A safety laser scanner at the front of a floor robot has to be set level, or its beam plane strikes the floor or the edge of the viewing slot. Design the plate it stands on.

Take the scanner's axis as zero, with forward negative. The scanner weighs 0.6 kg. Its foot is 80 mm square with four M5 threads, 9 mm deep, on a 56 mm square. The foot stands 56.5 mm above the robot's floor plate, into which we can put holes wherever you want them. Any adjustment must be reachable with the scanner in place.

Frame walls stand 85 mm to each side, and the front skirt is 49 mm ahead. Behind there is free space for 100 mm. The robot brakes at up to 5 m/s² and crosses floor joints. Yearly need: 150.

Three points always define a plane without rocking, so the plate stands on three M6 levelling screws with nuts above and below it.

Two screws lie 55 mm to each side and 22 mm forward; the third is 52 mm behind. All three upper nuts stay clear of the scanner's foot, which ends at 40 mm. Each nut tilts the plate about the line through the other two screws, which is 88 mm from a front nut and 74 mm from the rear one. So a quarter turn, 0.25 mm, tilts the beam by about 0.16° at a front nut and 0.19° at the rear one. That is fine enough to set by hand.

The plate is 134 × 104 mm, with its middle 12 mm behind the axis. This keeps 12 mm from each screw's centre to the nearest edge, 18 mm to the side walls and 9 mm to the skirt.

It is flat 5052 sheet, 3 mm thick and laser-cut. The levelling holes are 6.6 mm and the scanner's 5.5 mm, all plain clearance.

The part in build123d (millimetres):

```python
"""Scanner plate."""

from build123d import *

def four(x, y):
    return [(x, -y), (-x, -y), (x, y), (-x, y)]


CLEAR = {3: 3.4, 4: 4.5, 5: 5.5, 6: 6.6, 8: 9}  # ISO 273 clearance holes
SCANNER_HOLES = 56
LEVEL_POSTS = [(55, -22), (-55, -22), (0, 52)]  # from the scanner's axis
SCANNER_PLATE_T = 3
CUT = Mode.SUBTRACT
SCANNER_SCREWS = four(SCANNER_HOLES / 2, SCANNER_HOLES / 2)

with BuildPart() as plate:
    with BuildSketch():
        with Locations((0, 12)):
            RectangleRounded(134, 104, 10)
        with Locations(*LEVEL_POSTS):
            Circle(CLEAR[6] / 2, mode=CUT)
        with Locations(*SCANNER_SCREWS):
            Circle(CLEAR[5] / 2, mode=CUT)
    extrude(amount=-SCANNER_PLATE_T)

result = plate.part
```
